- Presses a toothed belt's end into a grooved plate, on the sliding arm of a robot.
- Datum: the belt's back. The belt is 20 mm wide.
- The plate's clamping area is 40 x 40 mm, grooved only under the belt, with four M4 threads at 22 mm along and 30 mm across the belt.
- The threaded surface lies 4.3 mm below the belt's back. The plate there is 5 mm thick, and the arm lies directly behind it, so a screw tip must not come through.
- The shop stocks M4 button-head screws 12 mm long, with heads 2.2 mm high.
- A fixed plate passes 9.7 mm above the belt's back.
- Over half of the caps lies a sheet cover, fixed to the arm: its inner face is 5.2 mm above the belt's back, its outer face 6.7.
- Belt pull up to 2.4 kN, taken by the teeth; the cap only keeps them seated.
- 1,200 a year, indoors.

The screw decides the thickness. A 12 mm screw through a 3 mm cap and the 4.3 mm gap enters the thread by 4.7 mm of the 5 available. A 2 mm cap would let it reach 5.7 and press on the arm; a 4 mm cap would leave only 3.7 mm of thread. Even with 3 mm the tip stops just 0.3 short of the arm, and a 12 mm screw may be 0.35 over length, so the longest would come through. Each head therefore sits on a washer 0.5 mm thick and 8 across: that leaves 4.2 mm of thread, and keeps the longest tip 0.45 short.

So the cap is a flat 3 mm plate in S235, 40 x 40 to match the clamping area, with 2 mm corner radii. Four 4.5 mm holes sit at 22 x 30, which puts the screws outside the belt's 20 mm width. Cap, washers and heads together stand 5.7 mm above the belt's back, 4 clear of the passing plate. The sheet cover is not cleared where it stands: its inner face lies at 5.2, which the heads would touch even without washers. A thinner cap would lower them, but let the screw tips through to the arm. The cover's designer is therefore asked to move it out by 1.5 mm before these parts are made, which leaves 1 mm over the heads and 1.5 to the passing plate.

It needs no bend and no thread. Laser cutting gives the outline and the holes in one pass; tumbling breaks the edges, and zinc plating follows.

The model, in CadQuery, holds only the cap; the washers are bought:

```python
"""Lift belt cap."""

import cadquery as cq

length, width, thick = 40, 40, 3
along, across = 22, 30
hole = 4.5  # a washer 0.5 thick, 8 across, goes under each head: it keeps the screw's tip off the arm

result = (
    cq.Workplane("XY")
    .rect(length, width)
    .extrude(thick)
    .edges("|Z")
    .fillet(2)
    .faces(">Z")
    .workplane(origin=(0, 0, thick))
    .rarray(along, across, 2, 2)
    .hole(hole)
)
```
